This rail runs along the foot of a doll cradle's side. It carries seven spindles and one long edge of the base, and parents fix it between two posts. Datum: underside, mid-length.

- Posts: each has a housing 27.4 high x 16.4 wide, corners R3.2, 4 mm deep; the floors are 516 mm apart. A 4.5 mm hole enters each floor at height 20, on the centre plane. Its countersunk seat is 16 mm behind the floor.
- Spindles: 7.9 mm across, 64 mm apart, one at the middle, lower ends at height 19.
- Base: 4 mm thick, underside at height 11. It slides in from one end and reaches 4.5 mm past the rail's inner face.
- Loads: 200 N down at mid-length through the spindles; 50 N from the base.
- Indoors, with changes in humidity. 10,000 a year.

The housings set the section: 27 x 16 mm with 3 mm edges, which leaves 0.4 mm of play. Laminated bamboo strip is sawn to 516 mm, so that the ends seat on the housing floors.

The base slides in from one end, so its groove runs right through; the housings hide its ends. It is 4.3 mm wide and 5 mm deep, with 0.3 mm of play in thickness and 0.5 mm at the edge.

A 4 x 50 wood screw reaches 34 mm into each end. Its pilot hole is 3 mm, since bamboo splits, and 36 mm deep. At height 20 it keeps about 4 mm of wood to the groove.

The seven sockets are 8 mm deep and stop 3.7 mm above the groove. At the middle one, 200 N gives 25,400 Nmm and about 22 MPa, with socket and groove both taken off the section.

The model, in CadQuery:

```python
"""Lower side rail."""

import cadquery as cq

LENGTH = 560
POST = 26
RAIL_T, RAIL_H = 16, 27
RAIL_EASE = 3
HOUSING = 4
SIDE_LENGTH = LENGTH - 2 * (POST - HOUSING)
SOCKET_D = 8
SIDE_PITCH = 64
SIDE_COUNT = 7
SOCKET_DEPTH = 8
GROOVE_Z = 11  # lower lip of the groove above the rail's underside
GROOVE_W = 4.3
GROOVE_DEPTH = 5
PILOT_D = 3
PILOT_DEPTH = 36
LOWER_SCREW = 20


def strip(length):
    """A planed rail along X, its underside on z = 0. The groove for the base opens to +Y, at full depth for its length."""
    groove = (
        cq.Workplane("XY")
        .box(length, GROOVE_DEPTH, GROOVE_W, centered=(True, False, False))
        .translate((0, RAIL_T / 2 - GROOVE_DEPTH, GROOVE_Z))
    )
    return (
        cq.Workplane("XY")
        .box(length, RAIL_T, RAIL_H, centered=(True, True, False))
        .edges("|X")
        .fillet(RAIL_EASE)
        .cut(groove)
    )


result = (
    strip(SIDE_LENGTH)
    .faces(">Z")
    .workplane(origin=(0, 0, RAIL_H))
    .rarray(SIDE_PITCH, 1, SIDE_COUNT, 1)
    .hole(SOCKET_D, SOCKET_DEPTH)
    .faces("<X")
    .workplane(origin=(0, 0, LOWER_SCREW))
    .hole(PILOT_D, PILOT_DEPTH)
    .faces(">X")
    .workplane(origin=(0, 0, LOWER_SCREW))
    .hole(PILOT_D, PILOT_DEPTH)
)
```
